A plastic junction box, 125 mm square and about half a kilogram with its wiring, rides on top of a moving robot forearm. This part carries it on the arm, a steel tube 150 mm wide whose top is flat over 130 mm. From the box's centre, its four M4 screws sit at ±30 mm along the arm and ±50 mm across. A cable comes up through a 14 mm hole in the tube, 44 mm toward the elbow, and enters the box's floor directly above through an M16 × 1.5 gland with an 8 mm thread; the floor is 3 mm thick. The tube is free for 200 mm toward the elbow and 120 mm toward the wrist, but for a 3 mm rib, 120 mm long and 16 mm high, that stands across it 11 mm toward the wrist, under the middle of this part's floor. One per robot makes 150 a year.

The box needs a flat floor with space below it, because screw ends, the gland's thread and the cable all come through. A shallow channel standing on its two edges gives that: 20 mm high overall, with 16 mm clear underneath.

It is 4 mm S235 sheet, laser-cut and bent twice with 4 mm inside radii. At 166 mm long it keeps 150 mm flat between the bends, more than the box's 125 mm. The 130 mm width matches the flat of the tube, so both legs can be welded along their whole length.

The four M4 holes and the M16 × 1.5 hole are tapped straight into the sheet. Nuts under the welded stand would each need a spanner through its open sides, and the gland's thread ends 1 mm below the sheet, too short to take a nut. The gland passes 3 mm of box and 4 mm of sheet, so it also clamps the cable's way in directly over the hole in the arm.

The part in CadQuery (millimetres):

```python
"""Box stand, drawn upside down: the top of its floor lies on z = 0 and its legs point to +z.

x points toward the wrist. The origin is the stand's middle, 11 mm toward the wrist from the box's centre.
"""

import cadquery as cq

STAND_X, STAND_L, STAND_W, STAND_H, STAND_T = 773, 166, 130, 20, 4
JUNCTION_X = 762
JUNCTION_SCREWS = (60, 100)
JUNCTION_INLET = -44


def block(length, height, z, r):
    """A block as wide as the stand, its bottom at z, with its lower edges along y rounded."""
    return (
        cq.Workplane("XY", origin=(0, 0, z))
        .box(length, STAND_W, height, centered=(True, True, False))
        .edges("|Y and <Z")
        .fillet(r)
    )


shift = JUNCTION_X - STAND_X
stand = (
    block(STAND_L, STAND_H, 0, 2 * STAND_T)
    .cut(block(STAND_L - 2 * STAND_T, STAND_H, STAND_T, STAND_T))
    .copyWorkplane(cq.Workplane("XY", origin=(shift, 0, STAND_T)))
    .rarray(*JUNCTION_SCREWS, 2, 2)
    .hole(4)
    .pushPoints([(JUNCTION_INLET, 0)])
    .hole(16)  # M16 x 1.5
)

result = stand
```
